- Holds a 3 kg battery, 150 x 180 x 78 mm, on the floor of a field rover.
- Datum: the floor's upper face, under the battery's middle; x along the 150 mm side, y along the 180.
- The floor is 2 mm sheet with 4.5 mm holes at x = 55 and -55, y = 99 and -99. Screws come from below.
- A flat metal strap crosses the battery's top along y, with 4.5 mm holes at y = 99 and -99. Under it is a 3 mm foam pad that should be squeezed to 2.
- The strap comes off whenever the battery is changed, so its threads must last.
- Loads: slopes of 25 degrees, and jolts of 5 g in any direction, about 150 N.
- Room: 175 mm along x and 228 along y, with the datum in its middle, less one corner: a network switch stands where x is over 79 and y over 100.
- One a year.

150 N is little for a part this size, so shape and assembly decide, and a one-off with posts and lugs suits sintered PA12.

A tray with 3 mm walls, 1.8 at the rounded corners, 22 mm high, stops the battery from sliding. It has 0.5 mm of play on each side for scatter in print and pack. The middle of its floor is cut away, since a rim of about 20 mm carries the weight.

Two posts, 24 mm wide, rise to 83 mm: 3 of floor, 78 of battery and 2 of squeezed foam. The strap thus lands on the posts and the foam gets its set squeeze, however hard the screws are turned. An upward jolt of 150 N pulls each post with 75 N.

The threads differ by use. The four floor screws are driven once, so they cut their own thread in 3.3 mm holes, 13 mm deep, in short lugs. The strap's screws come out often, so the posts have 5 mm holes for brass M4 inserts.

The part in CadQuery (millimetres):

```python
"""Battery cradle."""

import cadquery as cq

BATTERY_SIZE = (150, 180, 78)
CRADLE_WALL = 3
CRADLE_POST = 99
FOAM_SQUEEZED = 2
CRADLE_SCREWS = [(x, y) for x in (-55, 55) for y in (-CRADLE_POST, CRADLE_POST)]
UP = (True, True, False)
SIDES = (-1, 1)

PILOT = {2.9: 2.2, 3.5: 2.7, 4.2: 3.3}  # holes for thread-forming screws
BATTERY_TOP = CRADLE_WALL + BATTERY_SIZE[2]
CRADLE_TOP, STRAP_SCREWS = BATTERY_TOP + FOAM_SQUEEZED, [(0, k * CRADLE_POST) for k in SIDES]

length, width = BATTERY_SIZE[0] + 1, BATTERY_SIZE[1] + 1

strap_posts = cq.Workplane("XY").pushPoints(STRAP_SCREWS).rect(24, 15).extrude(CRADLE_TOP)
screw_posts = cq.Workplane("XY").pushPoints(CRADLE_SCREWS).rect(14, 15).extrude(16)
pocket = cq.Workplane("XY", origin=(0, 0, CRADLE_WALL)).box(length, width, CRADLE_TOP, centered=UP)
window = cq.Workplane("XY").box(length - 40, width - 40, CRADLE_WALL, centered=UP)
screw_holes = cq.Workplane("XY").pushPoints(CRADLE_SCREWS).circle(PILOT[4.2] / 2).extrude(13)
strap_holes = (
    cq.Workplane("XY", origin=(0, 0, CRADLE_TOP)).pushPoints(STRAP_SCREWS).circle(5 / 2).extrude(-9)
)

cradle = (
    cq.Workplane("XY")
    .box(length + 2 * CRADLE_WALL, width + 2 * CRADLE_WALL, 22, centered=UP)
    .edges("|Z")
    .fillet(6)
    .union(strap_posts)
    .union(screw_posts)
    .cut(pocket)
    .cut(window)
    .cut(screw_holes)
    .cut(strap_holes)
)

result = cradle
```
